- The control panel on a firefighting robot's deck, used by someone in gloves who stands at the robot's right side.
- It holds one emergency stop (head 40 across), a key switch, three selectors and three pilot lamps. All have M22 studs that reach 30 mm behind the panel, plus their leads.
- Footprint on the flat deck: 300 along the robot by 200 across. Its outer right edge is the datum.
- The deck has a 276 x 176 opening in the middle of the footprint for the leads.
- Two flat 3 mm plates close the ends, inside the 300.
- A tilting barrel moves past, 42 mm beyond the inner edge.
- Rain, hose spray, soot, knocks.
- 30 a year.

The controls must be readable from the right and need depth behind them. One strip of 3 mm S235, laser-cut and bent three-sided, gives front, face and back without a tool, and welds to the steel deck.

It is 294 mm long, which leaves 3 mm at each end for the closing plates. The front is 52 mm high and the back 82, so the face slopes by 8.5° toward the operator and sheds water. Under the front row there is about 60 mm to the deck: 30 for the studs and the rest for leads, which drop through the opening. The inner bend radius is 4 mm.

Eight holes of 22.5 mm take the M22 studs. The stop sits alone at one end, with about 39 mm between its head and the key switch, so that a gloved hand hits only the stop. Selectors and key share the near row. The lamps are behind them, where a hand doesn't cover them.

The part in FreeCAD (millimetres):

```python
"""Console."""

import math

import FreeCAD as App
import Part
from FreeCAD import Vector

HOOD_T, HOOD_BEND = 3, 4
STUD_HOLE = 22.5
CONSOLE_L = 300
CONSOLE_W = 200
CONSOLE_LOW = 52
CONSOLE_HIGH = 82
STOP_BUTTON, KEY_SWITCH = (-90, 105), (-25, 70)  # along the console, up its face
SELECTORS, PILOT_LAMPS = [(30, 70), (75, 70), (115, 70)], [(-15, 140), (45, 140), (105, 140)]


def inset(points, depth):
    """The open polyline that runs depth to the right of points."""
    normals = [(b - a).normalize().cross(Vector(1, 0, 0)) for a, b in zip(points, points[1:])]
    return [p + (m + n) * (depth / (1 + m.dot(n))) for p, m, n in zip(points, normals[:1] + normals, normals + normals[-1:])]


def rounded(points, radius):
    """The edges of an open polyline with its corners rounded."""
    edges = []
    start = points[0]
    for a, b, c in zip(points, points[1:], points[2:]):
        u = (a - b).normalize()
        v = (c - b).normalize()
        half = u.getAngle(v) / 2
        setback = radius / math.tan(half)
        middle = b + (u + v).normalize() * (radius / math.sin(half) - radius)
        edges.append(Part.LineSegment(start, b + u * setback).toShape())
        edges.append(Part.Arc(b + u * setback, middle, b + v * setback).toShape())
        start = b + v * setback
    edges.append(Part.LineSegment(start, points[-1]).toShape())
    return edges


def folded(corners, thickness, radius):
    """The section of a bent sheet, in the YZ plane; corners run clockwise along its outside."""
    outer = [Vector(0, y, z) for y, z in corners]
    inner = inset(outer, thickness)
    edges = rounded(outer, radius + thickness)
    edges.append(Part.LineSegment(outer[-1], inner[-1]).toShape())
    edges += rounded(inner[::-1], radius)
    edges.append(Part.LineSegment(inner[0], outer[0]).toShape())
    return Part.Face(Part.Wire(edges))


CONSOLE_FACE = App.Placement(
    Vector(0, 0, CONSOLE_LOW),
    App.Rotation(Vector(1, 0, 0), math.degrees(math.atan2(CONSOLE_HIGH - CONSOLE_LOW, CONSOLE_W))),
)
CONSOLE_OUTLINE = [(0, 0), (0, CONSOLE_LOW), (CONSOLE_W, CONSOLE_HIGH), (CONSOLE_W, 0)]

half_length = CONSOLE_L / 2 - HOOD_T
section = folded(CONSOLE_OUTLINE, HOOD_T, HOOD_BEND)
section.translate(Vector(-half_length, 0, 0))
sheet = section.extrude(Vector(2 * half_length, 0, 0))

# each hole starts 1 above the face and ends 1 below the sheet
normal = CONSOLE_FACE.Rotation.multVec(Vector(0, 0, 1))
holes = [
    Part.makeCylinder(STUD_HOLE / 2, HOOD_T + 2, CONSOLE_FACE.multVec(Vector(x, y, -HOOD_T - 1)), normal)
    for x, y in (STOP_BUTTON, KEY_SWITCH, *SELECTORS, *PILOT_LAMPS)
]

result = sheet.cut(holes)
Part.show(result)
```
